While cameras look at it, an air-core coil rests in this part. The coil is 42 mm across and 10 mm wide, with soft enamel, and its axis lies level, 66 mm above the plate that carries the nest. One camera looks level at the coil's face from 45 mm below that axis, with the front of its lens 81 mm from the face, and must see all of it but the rim at the pins' heads; wire ends reach 31 mm from the axis to both sides, 10 mm past the winding, and lie 1.5 mm above the axis. The coil lies on two bought headed pins, 4 mm thick and 16 mm long under the head, which this part must hold. The plate offers two 4.5 mm holes, 24 mm apart across the coil's axis, for screws from below. A robot sets the coil down from above. 40 nests a year, indoors.

The camera needs the near face open, so all support comes from the far side. A 5 mm cheek stands behind the coil, and the two pins stick out of it toward the camera.

The pins sit 14 mm to either side of the middle, so the coil settles between them under its own weight. Cheek and pin heads leave 11 mm for the 10 mm coil. The cheek ends 53 mm up, well below the wire ends, and the floor under the coil is 2 mm clear of it.

The body is milled from an acetal block, since the enamel may touch the cheek. The pin holes are reamed to 3.9 mm, and the plastic grips the 4 mm pins without glue. A 1.5 mm chamfer along the top helps the robot to find its way in.

The foot is 33 x 56 mm, with two M4 threads 15 mm deep from below, so no screw head is in the picture.

The model, in FreeCAD:

```python
"""Inspection nest."""

import math
import FreeCAD as App
import Part
from FreeCAD import Vector

COIL_D = 42
MOUTH = 1.5  # chamfer along the cheek's top


class NEST:
    width = 33
    length = 56
    shoulder = 36
    neck = 21
    floor = 43
    cheek = 5
    top = 53
    seat = 45
    pin = 4
    pin_hole = 3.9
    pin_y = 14


X = Vector(1, 0, 0)
Y = Vector(0, 1, 0)
Z = Vector(0, 0, 1)


def block(x0, x1, y0, y1, z0, z1, r=0, about=Z):
    box = Part.makeBox(x1 - x0, y1 - y0, z1 - z0, Vector(x0, y0, z0))
    if not r:
        return box
    edges = [e for e in box.Edges
             if (e.Vertexes[1].Point - e.Vertexes[0].Point).cross(about).Length < 1e-6]
    return box.makeFillet(r, edges)


pin_z = NEST.seat + COIL_D / 2 - math.sqrt((COIL_D + NEST.pin) ** 2 / 4 - NEST.pin_y ** 2)
NEST_PINS = [(s * NEST.pin_y, pin_z) for s in (-1, 1)]
NEST_PORT = (13, 10, 8)
NEST_SCREWS = [(0, -12), (0, 12)]

(w, h, z), front, back = NEST_PORT, -NEST.length / 2, NEST.neck / 2

nest = block(-NEST.width / 2, NEST.width / 2, front, -front, 0, NEST.shoulder, 4)
nest = nest.multiFuse([
    block(-back, back, front, -front, NEST.shoulder, NEST.floor),
    block(back - NEST.cheek, back, front, -front, NEST.floor, NEST.top),
]).removeSplitter()
nest = nest.makeChamfer(MOUTH, [e for e in nest.Edges if e.CenterOfMass.z > NEST.top - 1e-4])

tools = [block(-w / 2, w / 2, front, front + 1.5, z - h / 2, z + h / 2, 4, Y)]
tools += [Part.makeCylinder(4 / 2, 15, Vector(x, y, 0), Z) for x, y in NEST_SCREWS]
tools += [Part.makeCylinder(NEST.pin_hole / 2, NEST.cheek, Vector(back - NEST.cheek, y, z), X)
          for y, z in NEST_PINS]
for tool in tools:
    nest = nest.cut(tool)

result = nest.removeSplitter()
Part.show(result)
```
